- Stiffens the joint between a grab's leaning column and the bent foot plate that carries the shell pivots.
- Datum: midway between the two pivots, at their height; y outward, z up.
- Foot: 15.88 mm plate, 50.8 mm wide at its bend. Its inner face is upright at y = 216 up to z = 75, then leans inward by 12°, with a bend radius of 48 mm.
- Column: 50.8 mm square tube lying along the leaning face. It ends square, 27 mm above the bend.
- Load: the pivots pull down with 26.5 kN, 12.5 mm inside the foot's inner face, at every closing.
- The shells' hubs turn with 42 mm radius about pivots 45 mm either side of the datum.
- Soil packs in here.
- 40 a year.

Between the column's end and the pivots the foot plate stands alone, and the pull passes 20 mm off its middle. That is 0.54 kN·m on 50.8 × 15.88 mm: 253 MPa of bending and 33 MPa of pull, at every bite.

The rib fills the corner under the column. It turns the flat strip into a T about 59 mm deep, with its centre close to the line of pull. The stress at the bend falls to roughly 35 MPa.

It is 15.88 mm S355 plate, like the foot, cut by laser. Its outer edge follows the foot's inner face, including the 48 mm bend. Its top edge runs along the column's full end. The inner edge slopes down to a 12 mm toe at z = 32, where it passes the shells' hubs with 7 mm to spare and sheds soil.

The part in FreeCAD (millimetres):

```python
"""Grab rib. Fills the knee of the foot, under the column's end."""

import math
import FreeCAD as App
import Part
from FreeCAD import Vector

T16 = 15.88
BEND = {T16: 48}
GRAB_W = 420
GRAB_IN = GRAB_W / 2 + 6
COLUMN_W, COLUMN_KINK, COLUMN_LEAN, COLUMN_SHORT, GRAB_RIB_LOW = 50.8, 75, 12, 22, 32


def polar(r, angle, about):
    """The point at r and angle from about, in a plane along YZ."""
    a = math.radians(angle)
    return about + Vector(0, r * math.cos(a), r * math.sin(a))


x = -T16 / 2
knee = Vector(x, GRAB_IN, COLUMN_KINK)
outer = polar(COLUMN_SHORT + COLUMN_W / 2 * math.tan(math.radians(COLUMN_LEAN)), 90 + COLUMN_LEAN, knee)

# The knee is rounded
r, half = BEND[T16], math.radians(COLUMN_LEAN / 2)
run = r * math.tan(half)
start = polar(run, -90, knee)
middle = polar(r / math.cos(half) - r, 180 + COLUMN_LEAN / 2, knee)
end = polar(run, 90 + COLUMN_LEAN, knee)

bend = Part.Arc(start, middle, end).toShape()
sides = Part.makePolygon([
    end,
    outer,
    polar(COLUMN_W, 180 + COLUMN_LEAN, outer),
    Vector(x, GRAB_IN - 12, GRAB_RIB_LOW),
    Vector(x, GRAB_IN, GRAB_RIB_LOW),
    start,
])
rib = Part.Face(Part.Wire([bend] + sides.Edges)).extrude(Vector(T16, 0, 0))

result = rib
Part.show(result)
```
